Four batteries hang in two lanes between the hub floor of a drone and its tank. Design the tray that carries them.

Datum: underside of the hub floor, at the hub's centre; x runs along the lanes. A battery is 195 mm wide, 209 mm high and 25 kg, with a foot 240 mm long, and sees up to 4 g. It slides in by hand from either end, under a 10 mm rail, until it meets a dock. The docks are 36 mm long, back to back at x = 0, with M6 holes at x = ±18, 76 mm apart. Each battery's 12 × 30 mm catch drops 12 mm at x = 242. A 2 mm divider on the centre line is welded in and hangs from the floor by screws at (±119, 12) and (±170, 12).

The tank top lies 244 mm down, and its moulding scatters by 6 mm each way. At x = ±275 a groove 20 mm deep crosses it, 72 mm wide at the top and 44 mm at its floor, with rims rounded to 14 mm. Drivers must reach floor screws near (±195, ±112) and (±24, ±225) from below. 24 a year.

Rail, battery and 1 mm of play put the tray's floor 220 mm down. I bend a 540 mm long channel from 3 mm 5052-H32, which takes these bends and welds to the divider. It is 399 mm wide inside, which leaves each battery 1.5 mm to the side wall and 2 mm to the divider.

The sides are cut away to four hangers each, with out-turned feet and eight M6 screws. At 4 g a battery weighs 980 N, and the divider takes half. The outer hanger gets about 336 N, with its screw 21 mm to the side: 336 × 21 / 57 = 124 MPa, against some 190 MPa yield.

The gaps between hangers and four 160 × 130 mm floor windows let drivers through, and 12 mm holes serve the divider's screws. Slots of 13 × 38 mm take the catches. At each lane's mouth a 50 mm wide lip is bent down 22 degrees. It leads the battery up and ends at x = 308, 5.8 mm above the level of the tank's top. There the groove's rounded rim lies 4.3 mm below that level, so the lip stands 5.8 + 4.3 = 10.1 mm over the tank, and 4.1 mm over one that is moulded 6 mm high.

The part in build123d (millimetres):

```python
"""Pack tray. z = 0 is the ground; the underside of the hub floor is at z = 949."""

import math
from build123d import *

SIDES = (1, -1)
CLEAR = {3: 3.4, 4: 4.5, 5: 5.5, 6: 6.6, 8: 9}


def polar(radius, angle):
    return radius * math.cos(math.radians(angle)), radius * math.sin(math.radians(angle))


def turned(points, angles):
    """The points, repeated at each angle about z."""
    return [tuple(Vector(*p).rotate(Axis.Z, a))[:2] for a in angles for p in points]


def corners(x, y):
    return [(x, y), (-x, y), (-x, -y), (x, -y)]


FLOOR_Z = 955
FLOOR_T = 6
PACK = (360, 195, 209)
PACK_GAP = 1.5
CATCH = (12, 30)
CATCH_X = 26
DOCK = (36, 100, 80)
DOCK_SCREWS = [(18, s * 38) for s in SIDES]
TRAY_T, TRAY_L, TRAY_Z, TRAY_FLANGE = 3, 540, 729, 238
RAMP, RAMP_ANGLE = (40, 50), 22
DIVIDER_SCREWS = [(s * x, 12) for s in SIDES for x in (119, 170)]
LANE_Y = TRAY_T / 2 + PACK_GAP + PACK[1] / 2
TRAY_Y, PACK_X = LANE_Y + PACK[1] / 2 + PACK_GAP, DOCK[0] + PACK[0] / 2
TRAY_SCREWS = [(s * x, t * 222) for x in (55, 255) for s in SIDES for t in SIDES]
TRAY_NOTCHES, TRAY_NOTCH_Z = [(-152, 160), (0, 76), (152, 160)], 50  # x and width of the gaps beside its hangers
TRAY_WINDOW, TRAY_WINDOW_X, DRIVER_HOLE = (160, 130), 140, 12  # a driver reaches the hub floor's screws and the divider's through them


def shifted(points, at):
    return [(x + at[0], y + at[1]) for x, y in points]


DOCK_HOLES = turned([p for s in SIDES for p in shifted(DOCK_SCREWS, (0, s * LANE_Y))], (0, 180))


def bent_section(plane, points, thickness, radii):
    """Sheet of one thickness along a middle line, with these inside radii at its corners."""
    with BuildSketch(plane) as section:
        with BuildLine():
            FilletPolyline(*points, radius=[r + thickness / 2 for r in radii])
        trace(line_width=thickness)
    return section.sketch


def bores(plane, points, d, depth):
    """Round holes that go into the plane."""
    with Locations(*[plane * Pos(x, y) for x, y in points]):
        Cylinder(d / 2, depth, align=(Align.CENTER, Align.CENTER, Align.MAX), mode=Mode.SUBTRACT)


def top(z):
    return Plane.XY.offset(z)


def side(y):
    """The face at y that looks toward -y, with x and z as its axes."""
    return Plane.XZ.offset(-y)


def tray_line():
    y, low, high = TRAY_Y + TRAY_T / 2, TRAY_Z - TRAY_T / 2, FLOOR_Z - FLOOR_T - TRAY_T / 2
    return [(-TRAY_FLANGE, high), (-y, high), (-y, low), (y, low), (y, high), (TRAY_FLANGE, high)]


def ramp_line():
    """A lip that leads a pack up into its lane, from the end of the tray's floor."""
    low, back = TRAY_Z - TRAY_T / 2, 1.5 * TRAY_T * math.tan(math.radians(RAMP_ANGLE / 2))
    corner = (TRAY_L / 2 + back, low)
    return [(TRAY_L / 2 - 10, low), corner, *shifted([polar(back + RAMP[0], -RAMP_ANGLE)], corner)]


def tray_channel():
    with BuildPart() as tray:
        extrude(bent_section(Plane.YZ, tray_line(), TRAY_T, [TRAY_T] * 4), amount=TRAY_L / 2, both=True, dir=(1, 0, 0))
        with BuildSketch(Plane.XZ):
            for x, width in TRAY_NOTCHES:
                with Locations((x, TRAY_Z + TRAY_NOTCH_Z)):
                    RectangleRounded(width, 300, 15, align=(Align.CENTER, Align.MIN))
        extrude(amount=TRAY_FLANGE, both=True, mode=Mode.SUBTRACT)
        with BuildSketch(top(TRAY_Z)):
            with Locations(*corners(TRAY_WINDOW_X, LANE_Y)):
                RectangleRounded(*TRAY_WINDOW, 30)
            with Locations(*corners(PACK_X + CATCH_X, LANE_Y)):  # each pack's catch springs into a slot
                RectangleRounded(CATCH[0] + 1, CATCH[1] + 8, 1)
        extrude(amount=-TRAY_T, mode=Mode.SUBTRACT)
        bores(top(FLOOR_Z - FLOOR_T), TRAY_SCREWS, CLEAR[6], TRAY_T)
        bores(top(TRAY_Z), DOCK_HOLES, CLEAR[6], TRAY_T)
        bores(top(TRAY_Z), DIVIDER_SCREWS, DRIVER_HOLE, TRAY_T)
    return tray.part


with BuildPart() as tray:
    add(tray_channel())
    for s in SIDES:
        ramp = extrude(bent_section(side(s * LANE_Y), ramp_line(), TRAY_T, [TRAY_T]), amount=RAMP[1] / 2, both=True, dir=(0, 1, 0))
        mirror(ramp, Plane.YZ)

result = tray.part
```
